Hold a 120 g battery pack, 64 × 34 mm and 34 mm high, against an upright wall in the electronics pocket of a robot that turns at 100°/s and stops hard. The pack lies in the middle of a recess 122 mm long, 34.4 mm wide and 4 mm deep, whose edges carry its weight, and two M4 threads lie in the recess floor on its long centre line, 50 mm each side of the middle. The leads leave the pack's outer face 12 mm to one side of that line; the pocket is sealed and dry, and the need is 1,500 a year.

The recess already stops the pack from sliding down, so the strap only has to keep it from coming out and from sliding along the recess. That is a force of a few newtons, and 1 mm of DC01 is ample.

The blank is a plain strip, 18 mm wide, laser-cut and bent four times into a hat. It is tumbled, so no cut edge can chafe the leads, and powder-coated.

- **Width:** the edge lies 9 mm from the centre line, which leaves the leads at 12 mm free.
- **Inside of the hat:** 64.4 × 34 mm. The pack has 0.2 mm at each end, and the top touches it.
- **Bends:** a 1 mm inside radius keeps the legs close to the pack.
- **Feet:** they reach 57 mm from the middle, inside the 61 mm that the recess gives, with 4.5 mm holes for the M4 screws.

Both screws go in from the open side of the pocket, so the battery can be changed without taking anything else out.

CAD program (FreeCAD, mm):

```python
"""Battery strap."""

import FreeCAD as App
import Part
from FreeCAD import Vector

BATTERY = (64, 34, 34)
span = (-9, 9)
t = 1
wall = 32.7  # middle of the upright walls
end = 57
top = BATTERY[2] + t

inside = wall - t / 2
outside = wall + t / 2


def bend(part, corners, radius):
    """Rounds the edges along Y at the given (x, z) corners."""
    edges = [e for e in part.Edges
             if any(e.CenterOfMass.distanceToPoint(Vector(x, sum(span) / 2, z)) < 1e-3 for x, z in corners)
             and abs(e.BoundBox.YLength - (span[1] - span[0])) < 1e-3]
    return part.makeFillet(radius, edges)


outline = [
    (-end, 0), (-inside, 0), (-inside, top - t), (inside, top - t), (inside, 0), (end, 0),
    (end, t), (outside, t), (outside, top), (-outside, top), (-outside, t), (-end, t),
]
points = [Vector(x, span[0], z) for x, z in outline]
profile = Part.Face(Part.makePolygon(points + points[:1]))
strap = profile.extrude(Vector(0, span[1] - span[0], 0))

# The middle of the sheet bends at 1.5 t
strap = bend(strap, [(-outside, t), (-inside, top - t), (inside, top - t), (outside, t)], t)
strap = bend(strap, [(-inside, 0), (-outside, top), (outside, top), (inside, 0)], 2 * t)

holes = [Part.makeCylinder(4.5 / 2, t + 2, Vector(x, 0, -1)) for x in (-50, 50)]

result = strap.cut(holes)
Part.show(result)
```
